- Joins the vertical waist axis (z) of a washable picking arm to its horizontal shoulder axis (y). Datum: where they cross.
- Hub faces at z −148 and y 64. Each hub has a Ø54 pilot, 3 long, a Ø44 cable bore, eight M6 screws on Ø70 entering from the hub's side, and a Ø5 dowel on that circle.
- Waist seal: an 8 mm wide V-ring on a Ø152 neck, running on a face at z −136. The neck enters a Ø154 bore.
- Shoulder seal: a 1 mm track, Ø157.4 to Ø170, with its face at y 81. The arm's Ø152 sleeve, with its cap, reaches in to y 68.
- Oval cover, 168 × 234, for hand access to the cables. Its outer face is centred at y −21, z −16 and looks 145° from +y toward +z; eight M4 screws.
- On the floor inside: a cable guide on two M3 screws at x ±7, y −33, and an earth terminal on an M4 screw at x 50, y 0. On top, beside the shoulder's seal: a pad at x 0 for the shoulder's zero mark.
- Load: 300 N m about either axis.
- Hosed down daily.
- 300 a year.

The two hub faces stand square to each other, so the body is a knee: a Ø156 column running into a Ø162 barrel. The sloping cover cuts off the outer corner, and one opening then gives a hand access to both cable bores.

At 300 a year I sand-cast it in A356, in halves on one core, and machine the three faces. The barrel's wall is 7 mm, and thins to 3.5 where it is bored out round the arm's sleeve. The walls behind the hubs are 12 mm, which gives the M6 screws two diameters of thread. Below the shoulder axis the column's hollow would leave only 8 mm, so a pad inside restores the 12 there.

The foot ends in the Ø152 neck for the V-ring, under a lip of Ø171. A step in the shoulder face takes the 1 mm track. Outside corners are blended so that water runs off, and the casting is painted.

The model, in build123d:

```python
"""Turret."""

import math
from dataclasses import dataclass
from functools import cache
from build123d import *

SHOULDER_HEIGHT = 440
LEAD_IN = 0.5
FOAM_SEATED = 1
PITCH = {3: 0.5, 4: 0.7, 5: 0.8, 6: 1, 8: 1.25, 10: 1.5, 12: 1.75}
DRILL_POINT = 140
BLEND = 6
WEAR_RING = 1
WEAR_RING_PILOT = 5


@dataclass(frozen=True)
class Gear:
    module: float
    teeth: int
    shift: float = 0
    backlash: float = 0.075  # room for what the quench distorts; the tandem motors take it up

    @property
    def pitch(self):
        return self.module * self.teeth / 2

    @property
    def tip(self):
        return self.pitch + self.module * (1 + self.shift)


@dataclass(frozen=True)
class Bearing:
    code: str
    bore: float
    outside: float
    width: float

    @property
    def split(self):
        """Diameter of the inner ring."""
        return self.bore + 0.32 * (self.outside - self.bore)


@dataclass(frozen=True)
class VRing:
    """Catalogue sizes: the height of its section, the length of its body, and its fitted width."""

    code: str
    section: float
    body: float
    fitted: float


CASE_FLOOR = 10
HUB_PILOT = 3
LINK_WALL = 12
CAP_THICKNESS = 8
V_RING_HEIGHT = 8
DOWEL = 5


@dataclass(frozen=True)
class Joint:
    """A hollow main joint round a crossed roller bearing."""

    name: str
    bearing: Bearing
    wheel: Gear
    land: float  # the hub's flange, on which the grease seal runs
    seal: float
    sleeve: float  # round the bearing, under the outer seal
    lip: float  # of the casting behind the outer seal
    v_ring: VRing
    tube: float
    tube_seal: float
    way: float  # the hub's bore
    circle: float
    screw: int
    screw_length: int
    seat_play: float  # round the outer ring, which the cap clamps: more in a milled seat than in a bored one

    @property
    def back(self):
        return -CASE_FLOOR - self.bearing.width

    @property
    def sleeve_end(self):
        return self.back - 2

    @property
    def link_face(self):
        return self.sleeve_end - CAP_THICKNESS - 4

    @property
    def rollers(self):
        return (self.bearing.bore + self.bearing.outside) / 2

    @property
    def pilot(self):
        return self.way + 10


MAIN = Joint("Main", Bearing("RB9016", 90, 130, 16), Gear(1.5, 85, -0.3), 100, 120, 152, 169, VRing("V-150L", 6.5, 6, V_RING_HEIGHT), 50, 62, 44, 70, 6, 50, 0.08)
DRUM_CEILING = 262
COLLAR_HEIGHT = 304
WAIST_FLOOR = DRUM_CEILING - CASE_FLOOR
TURRET_COLUMN, TURRET_BARREL, TURRET_LIP, TURRET_WALL, LIP_FACE = 156, 162, 171, 7, 81
TURRET_PAD = 4  # inside the column, it gives the shoulder's hub a wall of full thickness all round
TURRET_FLOOR = WAIST_FLOOR - MAIN.link_face - SHOULDER_HEIGHT
TURRET_SKIRT = COLLAR_HEIGHT + V_RING_HEIGHT - SHOULDER_HEIGHT


@dataclass(frozen=True)
class Lid:
    """An oval plate on a sloping rim."""

    centre: tuple  # y and z, on its outer face
    slope: float  # the way that it looks, from +y toward +z
    width: float
    straight: float
    thickness: float
    rim: float
    margin: float
    gasket: float = FOAM_SEATED

    @property
    def face(self):
        return Plane((0, *self.centre), x_dir=(1, 0, 0), z_dir=(0, *polar(1, self.slope)))

    @property
    def seat(self):
        return self.face.offset(-self.thickness - self.gasket)


TURRET_LID = Lid((-21, -16), 145, 168, 66, 2.5, 13, 6)
ARM_FLOOR = 104  # the floor of the upper arm's gear cases, sideways from the waist axis
MARK = 16
BUNDLE_FOOT = 11
BRACKET = 2
GUIDE_FOOT = 23.5


def polar(radius, angle, about=(0, 0)):
    return (about[0] + radius * math.cos(math.radians(angle)), about[1] + radius * math.sin(math.radians(angle)))


def circle_of(diameter, count, first=0):
    return [polar(diameter / 2, first + 360 * k / count) for k in range(count)]


def section(*corners, plane=Plane.XZ):
    """A half section through (radius, height) corners. A third number chamfers the corner, or rounds it if negative."""
    points, rounds = [], []
    for before, here, after in zip(corners[-1:] + corners[:-1], corners, corners[1:] + corners[:1]):
        spot, size = Vector(here[:2]), here[2] if len(here) > 2 else 0
        if size > 0:
            points += [spot + (Vector(other[:2]) - spot).normalized() * size for other in (before, after)]
        else:
            points.append(spot)
            rounds += [(spot, -size)] * (size < 0)
    with BuildSketch(plane) as half:
        with BuildLine():
            Polyline(*points, close=True)
        make_face()
        for spot, radius in rounds:
            fillet(half.vertices().sort_by_distance(spot)[0], radius)
    return half.sketch


ALONG_Y = Plane.XY  # a section on this plane turns about Y


def band(inside, outside, low, high, edge=0):
    """The half section of a ring or, with no inside, of a disc."""
    return section((inside / 2, low, edge * bool(inside)), (outside / 2, low, edge), (outside / 2, high, edge), (inside / 2, high, edge * bool(inside)))


def oval(width, straight, plane=Plane.XY):
    with BuildSketch(plane) as outline:
        SlotCenterToCenter(straight, width, rotation=90)
    return outline.sketch


def disc(diameter, plane=Plane.XY):
    with BuildSketch(plane) as outline:
        Circle(diameter / 2)
    return outline.sketch


def above(z):
    return Plane.XY.offset(z)


def below(z):
    """A face that looks down; x and y are as seen from below."""
    return Plane((0, 0, z), x_dir=(1, 0, 0), z_dir=(0, 0, -1))


@dataclass
class Holes:
    """A set of like holes. The plane looks out of the metal; a tapped hole's depth is its thread's."""

    plane: Plane
    spots: list
    d: float
    depth: float
    kind: str = "drilled"
    through: bool = True
    counterbore: tuple = ()
    countersink: float = 0
    angle: float = DRILL_POINT

    @property
    def drill(self):
        return {"tapped": round(self.d - PITCH.get(self.d, 0), 1), "reamed": self.d - 0.2}.get(self.kind, self.d)

    @property
    def drilled_depth(self):
        return self.depth + (0 if self.through else {"tapped": 2 * PITCH.get(self.d, 0), "reamed": 1}.get(self.kind, 0))

    @property
    def point(self):
        return self.drill / 2 / math.tan(math.radians(self.angle / 2))

    @property
    def places(self):
        return [Location(self.plane) * Pos(*spot) for spot in self.spots]

    def cutters(self):
        r, wall = self.d / 2, []
        if self.counterbore:
            wall = [(self.counterbore[0] / 2, 2), (self.counterbore[0] / 2, -self.counterbore[1]), (r, -self.counterbore[1])]
        elif self.countersink:
            wall = [(self.countersink / 2, 0), (r, r - self.countersink / 2)]
        wall = (wall or [(r, 0)]) + [(r, -self.depth)]
        if not self.through and self.kind != "drilled":
            wall += [(self.drill / 2, -self.depth), (self.drill / 2, -self.drilled_depth)]
        with BuildPart() as cutter:
            revolve(section((0, wall[0][1]), *wall, (0, -self.drilled_depth - self.point * (not self.through))))
        return [cutter.part.moved(place) for place in self.places]


def tapped(plane, spots, d, depth, through=False):
    return Holes(plane, spots, d, depth, "tapped", through)


def reamed(plane, spots, d, depth, through=False):
    return Holes(plane, spots, d, depth, "reamed", through)


def cutters(*sets):
    return [cutter for holes in sets for cutter in holes.cutters()]


def wear_ring_step(sleeve, outside, face):
    """What a casting gives up to the wear ring of a V-ring seal, whose face is on that plane."""
    with BuildPart() as step:
        revolve(band(sleeve + WEAR_RING_PILOT, outside + 4, -WEAR_RING, 0))
    return step.part.moved(Location(face))


def hub_screws(joint):
    return circle_of(joint.circle, 8, 22.5)


def hub_dowel(joint):
    return [(joint.circle / 2, 0)]


def link_holes(joint, face):
    return [tapped(face, hub_screws(joint), joint.screw, LINK_WALL, True), reamed(face, hub_dowel(joint), DOWEL, LINK_WALL, True)]


def link_bore(joint, face):
    """The pilot for a hub and the way for its liner."""
    with BuildPart() as bore:
        revolve(section((0, 0), (joint.pilot / 2 + LEAD_IN, 0), (joint.pilot / 2, -LEAD_IN), (joint.pilot / 2, -HUB_PILOT - 0.5),
                        (joint.way / 2 + 0.5, -HUB_PILOT - 0.5), (joint.way / 2 + 0.5, -LINK_WALL), (0, -LINK_WALL)))
    return bore.part.moved(Location(face))


SADDLE_FOOT = 15
GUIDE_SCREWS, SADDLE_SCREWS = ([(side * 7, 3.5 - foot) for side in (-1, 1)] for foot in (GUIDE_FOOT, SADDLE_FOOT))


def spots_on(place, spots, plane=Plane.XY):
    """Where spots of a placed piece lie on a plane."""
    return [tuple(plane.to_local_coords((place * Pos(*spot)).position))[:2] for spot in spots]


ARM_SIDE = Plane((0, ARM_FLOOR, 0), x_dir=(-1, 0, 0), z_dir=(0, 1, 0))  # a shoulder or elbow gear case, seen from its link
WAIST_SIDE = below(WAIST_FLOOR - SHOULDER_HEIGHT)
TURRET_BOTTOM = WAIST_SIDE.offset(MAIN.link_face)
TURRET_SIDE = ARM_SIDE.offset(MAIN.link_face)
LIP = ARM_SIDE.offset(LIP_FACE - ARM_FLOOR)  # where the outer seals of shoulder and elbow run


def lid_screws(lid, angles):
    """On the rim's middle line, at these angles from the middle of each round end."""
    return [polar(lid.width / 2 - lid.margin, end * 90 + angle, (0, end * lid.straight / 2)) for end in (1, -1) for angle in angles]


TURRET_SCREWS = lid_screws(TURRET_LID, (-90, -30, 30, 90))


def rim_boss(lid, depth, blend):
    """The raised rim under a lid, which runs out into the barrels."""
    with BuildPart() as boss:
        loft([oval(lid.width - 2 * inset, lid.straight, lid.seat.offset(-down)) for inset, down in ((0, 0), (0, depth), (0.45 * blend, depth + blend))], ruled=True)
    return boss.part


def knee(column, barrel, foot, side, blend):
    """A column that rises into a slightly larger barrel along y, blended where they meet. side: where the barrel ends."""
    with BuildPart() as both:
        extrude(disc(column), foot)
        extrude(disc(barrel, Plane.XZ), barrel, both=True)
        fillet(both.edges().filter_by(GeomType.BSPLINE), blend)
        for end in (side, -math.copysign(column / 2 + 0.5, side)):
            split(bisect_by=Plane((0, end, 0), z_dir=(0, end, 0)), keep=Keep.BOTTOM)
    return both.part


def mark_pad(y0, y1, z0, z1, width=MARK):
    """A block for a zero mark, with draft to both sides of x = 0."""
    with BuildPart() as pad:
        with BuildSketch(Plane.YZ):
            with Locations(((y0 + y1) / 2, (z0 + z1) / 2)):
                RectangleRounded(y1 - y0, z1 - z0, 2)
        extrude(amount=width / 2, both=True, taper=2)
    return pad.part


def lid_opening(lid, plane=Plane.XY):
    return oval(lid.width - 2 * lid.rim, lid.straight, plane)


@cache
def turret_skin():
    column, barrel, lip = TURRET_COLUMN / 2, TURRET_BARREL / 2, TURRET_LIP / 2
    with BuildPart() as skin:
        add(knee(TURRET_COLUMN, TURRET_BARREL, TURRET_SKIRT, LIP_FACE, BLEND))
        revolve(section((0, TURRET_FLOOR), (MAIN.sleeve / 2, TURRET_FLOOR), (MAIN.sleeve / 2, TURRET_SKIRT), (lip, TURRET_SKIRT), (lip, TURRET_SKIRT + 3.5),
                        (column, TURRET_SKIRT + 8, -9), (column, TURRET_SKIRT + 20), (0, TURRET_SKIRT + 20)))
        revolve(section((0, LIP_FACE - 20), (barrel, LIP_FACE - 20), (barrel, LIP_FACE - 12, -12), (lip, LIP_FACE - 4), (lip, LIP_FACE), (0, LIP_FACE), plane=ALONG_Y), Axis.Y)
        split(bisect_by=TURRET_LID.seat, keep=Keep.BOTTOM)
        add(rim_boss(TURRET_LID, 8, 26))
        add(mark_pad(LIP_FACE - 16, LIP_FACE - 2, barrel - 3, lip + 3))
    return skin.part


@cache
def turret_room():
    column, barrel = MAIN.sleeve / 2 - TURRET_WALL, TURRET_BARREL / 2 - TURRET_WALL
    floor, wall = TURRET_FLOOR + LINK_WALL, TURRET_SIDE.origin.Y - LINK_WALL
    with BuildPart() as room:
        revolve(section((0, floor), (column, floor, -4), (column, 0), (0, 0)))
        split(bisect_by=Plane.XZ.offset(-wall - TURRET_PAD), keep=Keep.TOP)
        extrude(disc(2 * barrel, TURRET_SIDE.offset(-LINK_WALL)), TURRET_PAD, taper=-45, mode=Mode.SUBTRACT)
        revolve(section((0, -column), (barrel, -column), (barrel, wall, -4), (0, wall), plane=ALONG_Y), Axis.Y)
        split(bisect_by=TURRET_LID.seat.offset(-13), keep=Keep.BOTTOM)
        extrude(lid_opening(TURRET_LID, TURRET_LID.seat), -14)
    return room.part


TURRET_EARTH, TURRET_GUIDE = (50, 0), Pos(0, -BUNDLE_FOOT - BRACKET, TURRET_FLOOR + LINK_WALL)
TURRET_HOLES = {
    "waist": link_holes(MAIN, TURRET_BOTTOM),
    "floor": [tapped(above(TURRET_FLOOR + LINK_WALL), spots, size, 7.2) for spots, size in ((spots_on(TURRET_GUIDE, GUIDE_SCREWS), 3), ([TURRET_EARTH], 4))],
    "shoulder": link_holes(MAIN, TURRET_SIDE),
    "cover": [tapped(TURRET_LID.seat, TURRET_SCREWS, 4, 8)],
}

with BuildPart() as piece:
    add(turret_skin())
    add(turret_room(), mode=Mode.SUBTRACT)
    extrude(disc(MAIN.sleeve + 3, TURRET_SIDE), LIP_FACE, mode=Mode.SUBTRACT)
    add([link_bore(MAIN, TURRET_BOTTOM), link_bore(MAIN, TURRET_SIDE), wear_ring_step(MAIN.sleeve, TURRET_LIP, LIP)], mode=Mode.SUBTRACT)
    add(cutters(*sum(TURRET_HOLES.values(), [])), mode=Mode.SUBTRACT)

result = piece.part
```
